Inside an electric actuator, this part joins the ball nut to the hollow rod and stops both from turning. Datum: the rod's rear face, z rearward.

- Rod: M18 x 1 internal thread, 12 mm deep.
- Nut: shoulder at z 30; ahead of it an M18 x 1 nose 8 mm long, behind it a cylinder 23.96 x 30 mm. Its last 6 mm carry spanner flats that must stay reachable.
- Screw: 10 mm, passing through. A 16 mm flange on its tip comes back to z −11.5.
- Body: 31 mm bore with two opposite keyways, 34 mm across.
- Two round-ended plastic keys, 6 x 14 x 3.9 mm, centred at z 44.5, standing 0.1 mm short of the keyway floors.
- Split magnet ring, 24 x 29 x 4 mm.
- Bumper on the front face, 29 mm across.
- Air trapped in the rod must get past the nut.
- 540 N both ways, 0.32 N m of twist; joints tightened to 20 N m.
- 3,000 a year.

Most features are round, so the part is turned from 6061-T6 bar, which is light and strong enough. Key pockets and cross holes are milled afterwards.

The body is 30 mm across, 0.5 mm clear of the bore all round, so only the keys touch. It is 53 mm long and leaves the nut's flats standing out behind. The front spigot is 10 mm long, 1.5 mm short of the screw's flange. Its neck is the weakest section: π/4 × (16.5² − 11²) = 119 mm², so 540 N gives under 5 MPa. Tightening loads it far more: 20 N m on M18 pulls with about 20 / (0.2 × 0.018) = 5,600 N, or 47 MPa, and twists the neck with at most 20,000 / 708 mm³ = 28 MPa. With the thrust that makes √(51² + 3 × 28²) = 71 MPa, well under the 240 MPa at which 6061-T6 yields.

The pocket floors lie at 13 mm radius, which puts the 3.9 mm keys at 16.9 in a keyway of 17. That leaves 1 mm of wall over the nut, which backs it up. The pockets are 0.08 mm smaller than the keys and grip them, with a 45 degree lead-in at the mouth.

A 2.5 mm hole at z 10 vents the rod. A tapped M3 hole at z 33.5 takes a screw that locks the nut.

The part in CadQuery (millimetres):

```python
"""Piston."""

import math
import cadquery as cq

EDGE, LEAD_IN = 0.3, 0.5
PITCH = {3: 0.5, 5: 0.8, 8: 1.25}  # coarse threads
FINE = 1  # pitch of both M18 threads; these and the nut's lock screw take locking sealant
RELIEF_W, RELIEF = 1.5, 1.5  # width of a thread relief, and what it takes off the diameter
ROD_THREAD = 18
PISTON_D, PISTON_L, PISTON_SPIGOT, PISTON_BORE = 30, 53, 10, 11
BREATHER_Z = 10  # a cross hole lets the air in the rod pass the nut
NUT_D = 24
NUT_NOSE = 8
NUT_Z = 30
NUT_SCREW_Z = 33.5
KEY_W, KEY_L, KEY_FLOOR, KEY_Z = 6, 14, 13, 44.5  # the keys guide the piston; at full stroke they are still 42 behind the bush in which the rod slides
KEY_PRESS = 0.08
KEY_MOUTH = 14.4
MAGNET_GROOVE = (24, 22, 4)
PISTON_TAP_Z = NUT_Z - NUT_NOSE - 1.5
PISTON = [(ROD_THREAD, -PISTON_SPIGOT, 0.7), (ROD_THREAD, 0), (PISTON_D, 0, LEAD_IN), (PISTON_D, PISTON_L, EDGE),
          (NUT_D, PISTON_L, EDGE), (NUT_D, NUT_Z), (ROD_THREAD, NUT_Z, EDGE), (ROD_THREAD, PISTON_TAP_Z),
          (ROD_THREAD - FINE, PISTON_TAP_Z), (ROD_THREAD - FINE, PISTON_TAP_Z - 2.5), (PISTON_BORE, PISTON_TAP_Z - 2.5),
          (PISTON_BORE, -PISTON_SPIGOT)]
PISTON_RELIEF = (ROD_THREAD - RELIEF, -RELIEF_W, RELIEF_W)


def chamfered(profile):
    """The corners of a closed turned profile, with its chamfers cut."""
    corners = []
    for k, (d, z, *chamfer) in enumerate(profile):
        for d1, z1, *_ in (profile[k - 1], profile[(k + 1) % len(profile)]) if chamfer else ():
            share = chamfer[0] / math.hypot((d1 - d) / 2, z1 - z)
            corners.append((d + (d1 - d) * share, z + (z1 - z) * share))
        if not chamfer:
            corners.append((d, z))
    return corners


def turned(profile):
    points = [(d / 2, z) for d, z in chamfered(profile)]
    return cq.Workplane("XZ").polyline(points).close().revolve(360, (0, 0, 0), (0, 1, 0))


def groove_ring(groove, mouth):
    d, z, width = groove
    return turned([(d, z), (d, z + width), (mouth, z + width), (mouth, z)])


def tap_drill(size):
    return round(size - PITCH[size] + 0.01, 1)


def radial(angle, r, z):
    """A workplane on the round face at radius r, which looks outward."""
    way = cq.Vector(math.cos(math.radians(angle)), math.sin(math.radians(angle)), 0)
    return cq.Workplane(cq.Plane(way * r + cq.Vector(0, 0, z), xDir=(0, 0, 1), normal=way))


piston = turned(PISTON)
for groove in (PISTON_RELIEF, MAGNET_GROOVE):
    piston = piston.cut(groove_ring(groove, PISTON_D + 1))
for r, taper in ((KEY_FLOOR, 0), (KEY_MOUTH, -45)):
    for angle in (90, 270):
        pocket = (
            radial(angle, r, KEY_Z)
            .slot2D(KEY_L - KEY_PRESS, KEY_W - KEY_PRESS)
            .extrude(PISTON_D / 2 + EDGE - r, taper=taper)
        )
        piston = piston.cut(pocket)
piston = piston.cut(radial(90, PISTON_D / 2, NUT_SCREW_Z).circle(3 / 2).extrude(-5))
piston = piston.cut(radial(90, PISTON_D / 2, BREATHER_Z).circle(tap_drill(3) / 2).extrude(-PISTON_D / 2))

result = piston
```
